A tachometer's magnet ring has to sit true on a motor shaft and keep its angle to the shaft's keyway, at up to 3,000 rpm. The shaft's seat is 9.98 mm across, with a 3 x 3 x 10 key sunk 1.8 mm; a shoulder stands at zero and a circlip at 12 mm. The ring is brittle ferrite, 24 mm bore, 32.6 mm outside and 10 mm long with six poles, and must cover a stator that lies from 2 to 10 mm behind the shoulder, inside a 34 mm bore. Plan for 1,500 a year.

Ferrite can't take a press fit or a key, so the hub takes both duties and the ring is bonded on. The outside is 23.94 mm, which leaves 0.03 mm all round for adhesive.

A collar 28 mm across and 1.5 mm thick stops the ring, which then covers 1.5 to 11.5 mm and overlaps the stator at both ends. The hub fills the 12 mm between shoulder and circlip. Its bore is reamed to 10 mm with a broached 3 mm keyway, and retaining compound takes up the last play, since play here would shift the signals.

I make it of free-cutting steel: it turns and broaches cleanly off the bar, and behind the magnets it closes their flux, which aluminium wouldn't. It is blackened except where it is bonded.

The model, in build123d:

```python
"""Tacho hub."""

from build123d import *

EDGE_BREAK = 0.3
TACHO_SEAT_D = 10
TACHO_KEY = (3, 10, 1.8)
KEY_ROOM = 0.3  # over a key's back
GLUE = 0.03
TACHO_HUB_L = 12
TACHO_HUB_D = 24
TACHO_COLLAR = (28, 1.5)


def section(points):
    """Half section of a turned piece, from (radius, z) corners."""
    with BuildSketch(Plane.XZ) as half:
        with BuildLine():
            Polyline(*points, close=True)
        make_face()
    return half.sketch


def keyway_top(key, bore):
    return bore / 2 - key[2] + key[0] + KEY_ROOM


TACHO_HUB_R = TACHO_HUB_D / 2 - GLUE
TACHO_HUB_SKIN = [(TACHO_HUB_R - EDGE_BREAK, TACHO_HUB_L), (TACHO_HUB_R, TACHO_HUB_L - EDGE_BREAK), (TACHO_HUB_R, TACHO_COLLAR[1]), (TACHO_COLLAR[0] / 2, TACHO_COLLAR[1]), (TACHO_COLLAR[0] / 2, 0)]

with BuildPart() as hub:
    revolve(section([(0, TACHO_HUB_L), *TACHO_HUB_SKIN, (0, 0)]), Axis.Z)
    Hole(TACHO_SEAT_D / 2)
    chamfer(hub.edges().filter_by(GeomType.CIRCLE).group_by(SortBy.RADIUS)[0], EDGE_BREAK)
    Box(keyway_top(TACHO_KEY, TACHO_SEAT_D), TACHO_KEY[0], TACHO_HUB_L, align=(Align.MIN, Align.CENTER, Align.MIN), mode=Mode.SUBTRACT)

result = hub.part
```
